Three motor leads run along the top of a quadcopter's arm, under a spinning propeller, and need a sleeve against nicks and flapping.

- Leads: three, each up to 2.3 mm across, laid side by side. They enter and leave lengthwise.
- Arm: flat on top, about 9.4 mm wide behind the motor and wider toward the body. Measured inward from the motor's axis, the motor ends at 15 mm and the body's clamp begins at 83 mm.
- The sleeve lies on the arm, held by double-sided tape, and carries no load beyond grit and light knocks.
- Leads must be threaded before the motor is wired to its board.
- Output: 6,000 pieces a year.

A constant section open at both ends does the whole job, so the cover is a sawn length of extruded polycarbonate flat tube. Moulding would need a long core for the same shape.

The section is 9.4 mm wide at the foot, 8.2 mm at the top and 4 mm high, with 0.5 mm walls that thin to 0.44 mm low in the sides. Inside, that leaves 3 mm of height and 8.4 mm of width at the floor. Three 2.3 mm leads take 6.9 mm side by side. The flat foot gives a broad face to fix to the arm, and the top corners are rounded. The saw leaves sharp edges at both ends, where the leads bend, so both ends must be deburred inside and out before the leads go in.

At 54 mm long it fits in the 68 mm between motor and clamp, with room at both ends for the leads to bend.

The model, in CadQuery:

```python
"""Wire cover. Its foot lies on Z = 0. X = 0 is the end by the motor, 21 mm inward from the motor's axis; the body is toward -X."""

import cadquery as cq

COVER_L = 54
COVER_W, COVER_TOP_W, COVER_H, COVER_WALL = 9.4, 8.2, 4, 0.5
COVER_FOOT_R, COVER_R = 0.9, 1.6


def cover_body(wall=0):
    half = [(COVER_W / 2 - wall, wall), (COVER_TOP_W / 2 - wall, COVER_H - wall)]
    return (
        cq.Workplane("YZ")
        .polyline(half + [(-x, y) for x, y in reversed(half)])
        .close()
        .extrude(-COVER_L)
        .edges("|X and <Z")
        .fillet(COVER_FOOT_R - wall)
        .edges("|X and >Z")
        .fillet(COVER_R - wall)
    )


cover = cover_body().cut(cover_body(COVER_WALL))

result = cover
```
